Formed plastic panels round the foot of a robot need backing, or a trolley will push them in. The clip stands on the base plate, whose top and centre are the datum, on two M4 threads 16 mm apart at radius 256, and meets the panel's inside at radius 282, 46 mm up; there two of a robot's four clips take an M4 screw from outside and the other two only support the panel. A bumper ring, 281 mm inside radius, passes outside the clip and under the panel's lower edge, reaches 15.5 mm above the base plate's top and may move in by 2.9 mm. Indoors, 50 N inward at the panel is the worst load, and 600 clips are used in a year.

One bent strip covers both duties: 2 mm mild steel, 30 mm wide, with a foot and a 56 mm leg.

The bumper ring decides where the leg stands. Its outer face is at 277.6, and its corners, 15 mm to each side, reach radius 278. That leaves 3 mm to the ring, just more than its travel. The remaining 4 mm to the panel is bridged at one point only, above the ring.

A 7.1 mm hole at that point takes a pressed-in M4 standoff where the panel is screwed. Where it is only supported, a stick-on pad covers the hole, so no second version is needed.

The load has a lever of 45 mm, so 2,250 N mm reach the foot. Between its two screw holes and the edges 21 mm of sheet is left: 2,250 / 14 = 161 MPa, below the steel's 235.

The model, in FreeCAD:

```python
"""Skirt clip."""

import math

import FreeCAD as App
import Part
from FreeCAD import Vector

BASE_Z = 70
BASE_T = 4
BASE_TOP = BASE_Z + BASE_T
SHEET = 2
CLIP_R = 277.6
CLIP_W = 30
CLIP_Z = 120
CLIP_BOLTS = (256, 16)
CLEAR = {2: 2.4, 3: 3.4, 3.5: 3.8, 4: 4.5, 5: 5.5, 6: 6.6, 8: 9}
STANDOFF_HOLE = {3: 4.2, 4: 7.1}
X, Y, Z = Vector(1, 0, 0), Vector(0, 1, 0), Vector(0, 0, 1)
SIDES = (1, -1)


def pierced(shape, d, way, points, reach=8):
    """Holes through a wall that lies within reach of the points."""
    return shape.cut([Part.makeCylinder(d / 2, 2 * reach, p - way * reach, way) for p in points])


def folded(t, start, corner, end):
    """The section of a sheet along this middle line, from start along y to the corner, then up to end.
    Its inside bend radius is its thickness."""
    h = t / 2
    centre = corner + (Z - Y) * (t + h)
    diagonal = (Y - Z) * math.sqrt(0.5)
    outer, inner = 2 * t, t
    a, b = start - Z * h, centre - Z * outer
    c, d = centre + Y * outer, end + Y * h
    e, f = end - Y * h, centre + Y * inner
    g, i = centre - Z * inner, start + Z * h
    return Part.Face(Part.Wire([
        Part.makeLine(a, b),
        Part.Arc(b, centre + diagonal * outer, c).toShape(),
        Part.makeLine(c, d),
        Part.makeLine(d, e),
        Part.makeLine(e, f),
        Part.Arc(f, centre + diagonal * inner, g).toShape(),
        Part.makeLine(g, i),
        Part.makeLine(i, a),
    ]))


y, z = CLIP_R - SHEET / 2, CLIP_Z - BASE_TOP
x = -CLIP_W / 2
section = folded(SHEET, Vector(x, CLIP_BOLTS[0] - 8, SHEET / 2), Vector(x, y, SHEET / 2), Vector(x, y, z + 10))
clip = section.extrude(X * CLIP_W)
clip = pierced(clip, CLEAR[4], Z, [Vector(s * CLIP_BOLTS[1] / 2, CLIP_BOLTS[0], 0) for s in SIDES])
clip = pierced(clip, STANDOFF_HOLE[4], Y, [Vector(0, y, z)])

result = clip
Part.show(result)
```
